- Covers the top of a steel clamp lever, where the hand pushes and pulls with up to 100 N.
- Datum: the grip's open end; mm along the lever.
- The lever there is a bar of two steel plates side by side, 10.5 × 6 in section. It enters 40.1 deep, and its end has corners of R4.
- Both narrow edges of the bar carry barbs about 0.6 high, starting at 12.6 and 26.6, steep on the side toward the open end.
- Just at the open end the two plates begin to spread apart.
- It must go on without glue or screws and stay on in use.
- Oily gloves, indoor workshop. 20,000 a year.

A soft skin can hold itself on by stretch, so the grip is injection moulded in TPE and pushed on warm. Its slot is 0.1 mm tight on the bar near the mouth and 0.8 mm tight at the far end. That taper is also the 0.5 degree draft by which the core leaves the mould. The barbs then bite into the stretched wall.

A flared lead-in, 0.5 mm larger all round, starts the bar and clears the plates where they spread.

Outside, it is a cone that grows from 15.8 mm at the mouth to a 21.2 mm dome, so the hand can't slip off the end. It is 45.5 mm long, with 5.4 mm of plastic over the steel. Each broad side has a panel of 30 × 6 mm, sunk 0.5 mm, and a bevel at the mouth.

The dome is the thickest part, so the gate sits at its rear to keep it packed. A flat 0.15 mm deep remains where the gate is cut off.

CAD program (build123d, mm):

```python
"""Grip."""

from math import asin, degrees
from build123d import *

T = 3
TANG_W = 10.5
TANG_TOP = 99.5
GRIP_Y, GRIP_L, MOUTH_D, DOME_D = 59.4, 45.5, 15.8, 21.2
BEVEL_IN, BEVEL_H = 2.2, 2.4
GATE_CUT = 0.15  # taken off the dome's rear with the gate
PANEL_Z, PANEL_L, PANEL_W, PANEL_DEEP = 23, 30, 6, 0.5
GRIP_SQUEEZE, CORE_DRAFT, LEAD_IN = 0.1, 0.5, 0.5  # the slot is 0.1 tight on the paired tangs at its mouth, 0.8 at its end


def grip_form(inset=0):
    """A cone that runs into a ball, inset from the grip's skin."""
    with BuildPart() as form:
        with BuildSketch(Plane.XZ):
            with BuildLine():
                r, middle = DOME_D / 2 - inset, GRIP_L - DOME_D / 2
                taper = degrees(asin((DOME_D - MOUTH_D) / 2 / middle))
                dome = CenterArc((0, middle), r, -taper, 90 + taper)
                Polyline(dome @ 1, (0, 0), (MOUTH_D / 2 - inset, 0), dome @ 0)
            make_face()
        revolve(axis=Axis.Z)
    return form.part


def grip_skin():
    with BuildPart() as skin:
        add(grip_form())
        with BuildSketch(Plane.XZ), Locations((0, PANEL_Z)):
            SlotOverall(PANEL_L, PANEL_W, rotation=90)
        extrude(amount=DOME_D, both=True, mode=Mode.SUBTRACT)
        add(grip_form(PANEL_DEEP))
        with BuildSketch(Plane.YZ):
            edge = MOUTH_D / 2 - BEVEL_IN
            Polygon((edge, 0), (edge + 2 * BEVEL_IN, 0), (edge + 2 * BEVEL_IN, 2 * BEVEL_H), align=None)
            mirror(about=Plane.YZ)
        extrude(amount=DOME_D, both=True, mode=Mode.SUBTRACT)
        split(bisect_by=Plane.YZ.offset(GATE_CUT - DOME_D / 2))
    return skin.part


def tang_slot():
    with BuildPart() as slot:
        with BuildSketch():
            Rectangle(TANG_W - GRIP_SQUEEZE, 2 * T - GRIP_SQUEEZE)
        extrude(amount=TANG_TOP - GRIP_Y, taper=CORE_DRAFT)
        with BuildSketch():
            Rectangle(TANG_W + 2 * LEAD_IN, 2 * T + 2 * LEAD_IN)
        extrude(amount=3 * LEAD_IN, taper=30)
    return slot.part


with BuildPart() as grip:
    add(grip_skin())
    add(tang_slot(), mode=Mode.SUBTRACT)

result = grip.part
```
